Two shells make the closed case of a drone's battery, which crews carry, drop into its holder and charge every day. Datum: middle of the case's underside, x along it.

- Cell pack: 62 × 62 mm, 158.5 mm high, 0.89 kg. It may be held only by its three frames, which are 20 mm high and start 0, 57 and 118 mm above its bottom, and by the foam pad on its top, 62 × 62 × 4 mm, which the case must squeeze. Its underside is open, and air can pass between the cells.
- Holder: 127 × 81.6 mm inside, open at the top, with an air opening under the middle. Its rim stands 105.5 mm above the case's underside, and covers the ends up to there.
- Two 20 mm straps cross the top at x = ±40.
- Power leads leave at the top's centre through a grommet made for a 14 mm hole in a 1.5 mm wall.
- A balance socket, 25 × 5.8 mm, sits in one end, 146 mm up. By it the charger reads the cells' voltages and temperature.
- The cells warm up in flight and need a draught.
- Load: 3 g on the pack, 26 N.
- 240 shells a year.

If both halves of the case are the same, one mould makes all 240. So I split the case across its length, and each shell is 63 mm deep. PC-ABS is tough enough for daily handling, with walls of 1.4 mm.

Everything is shaped for a straight pull. The sides have 1° of draft. The lead hole and the 22 mm air inlet are half-rounds in the rim, and the vents lie in the end wall, so the tool needs no slides.

Along one side of the rim runs a lip 2 mm high, along the other a rebate. Turned round, two shells lap into each other and are glued.

Ribs reach in to the pack's bottom and top frames, and leave space round the cells. At their roots they are 1.5 and 1.7 mm thick, more than the wall, so shallow sink marks will show outside. Roots of 0.8 mm would avoid them, but with 0.5° of draft over 31 and 46 mm their tips would be 0.3 mm at most, too thin to fill. Above the pack, 2.6 to 3.2 mm are left for the 4 mm pad, which keeps the pack down. Air rises from the inlet and leaves by three slots, 25.2 × 6 mm, in each end. The top slot of one end takes the balance socket.

The part in FreeCAD (millimetres):

```python
"""Battery shell."""

import math

import FreeCAD as App
import Part
from FreeCAD import Vector

SIDES = (-1, 1)
CASE_L = 126
CASE_W = 81
CASE_H = 165
CASE_R = 10
CASE_WALL = 1.4
CASE_DRAFT = 1
PACK_W = 62
END_RIBS, SIDE_RIB_Z, RIB_ROOT, RIB_DRAFT = (16, 56), (12, 128), 1.5, 0.5  # they hold the pack by its frames; end ribs: from the middle, height
CASE_INLET, CASE_VENT, CASE_VENT_Z = 22, (25.2, 6), (122, 134, 146)  # the top vent of one end takes the JST XH balance socket
LEAD_HOLE = 14


def case_rim(inset, x=0):
    r = CASE_R - inset
    corners = []
    for angle, sy, sz in ((0, 1, 1), (90, -1, 1), (180, -1, -1), (270, 1, -1)):
        center = Vector(x, sy * (CASE_W / 2 - CASE_R), CASE_H / 2 + sz * (CASE_H / 2 - CASE_R))
        turns = [math.radians(angle + a) for a in (0, 45, 90)]
        corners.append([center + Vector(0, r * math.cos(t), r * math.sin(t)) for t in turns])
    edges = []
    for i, corner in enumerate(corners):
        edges.append(Part.LineSegment(corners[i - 1][-1], corner[0]).toShape())
        edges.append(Part.Arc(*corner).toShape())
    return Part.Wire(edges)


def case_half(inset):
    length = CASE_L / 2 - inset
    draft = length * math.tan(math.radians(CASE_DRAFT))
    half = Part.makeLoft([case_rim(inset), case_rim(inset + draft, length)], True, True)
    end_edges = [e for e in half.Edges if e.BoundBox.XMin > length - 0.01]
    return half.makeFillet(CASE_R - 2 - inset, end_edges)


def case_lap(inset, x, side):
    """The inner part of the wall along one side of the rim."""
    depth = Vector(x[1] - x[0], 0, 0)
    outer = Part.Face(case_rim(inset, x[0])).extrude(depth)
    inner = Part.Face(case_rim(CASE_WALL + 0.2 * (side < 0), x[0])).extrude(depth)
    y = 12 if side > 0 else -12 - CASE_W
    return outer.cut(inner).common(Part.makeBox(depth.x, CASE_W, CASE_H, Vector(x[0], y, 0)))


def case_rib(y, z, width, height, tip):
    root = CASE_L / 2 - 1
    draft = (root - tip) * math.tan(math.radians(RIB_DRAFT))
    profiles = []
    for x, inset in ((root, 0), (tip, draft)):
        dy, dz = width / 2 - inset, height / 2 - inset
        profiles.append(Part.makePolygon([
            Vector(x, y - dy, z - dz),
            Vector(x, y + dy, z - dz),
            Vector(x, y + dy, z + dz),
            Vector(x, y - dy, z + dz),
            Vector(x, y - dy, z - dz),
        ]))
    return Part.makeLoft(profiles, True, True)


def case_ribs():
    ribs = []
    for s in SIDES:
        for z in (END_RIBS[1] / 2, CASE_H - END_RIBS[1] / 2):
            ribs.append(case_rib(s * END_RIBS[0], z, RIB_ROOT, END_RIBS[1], PACK_W / 2 + 0.2))
        for z in SIDE_RIB_Z:
            ribs.append(case_rib(s * (PACK_W / 2 + 5), z, 10.2, RIB_ROOT + 0.2, PACK_W / 4))
    half = case_half(CASE_WALL / 2)
    return [rib.common(half) for rib in ribs]


def make_battery_shell():
    """Half a case: a lip on one side of its rim laps into the other half's rebate. Air comes in under the cells, and leaves at both ends."""
    shell = case_half(0).cut(case_half(CASE_WALL))
    shell = shell.multiFuse(case_ribs()).removeSplitter()
    shell = shell.cut(Part.makeCylinder(CASE_INLET / 2, 3))
    for z in CASE_VENT_Z:
        corner = Vector(CASE_L / 2 - 2 * CASE_WALL, -CASE_VENT[0] / 2, z - CASE_VENT[1] / 2)
        shell = shell.cut(Part.makeBox(4 * CASE_WALL, CASE_VENT[0], CASE_VENT[1], corner))
    shell = shell.fuse(case_lap(CASE_WALL / 2 + 0.05, (-2, 0), 1)).removeSplitter()
    shell = shell.cut(case_lap(CASE_WALL / 2, (0, 2.2), -1))
    shell = shell.cut(Part.makeCylinder(LEAD_HOLE / 2, 3, Vector(0, 0, CASE_H - 3)))
    return shell.removeSplitter()


result = make_battery_shell()
Part.show(result)
```
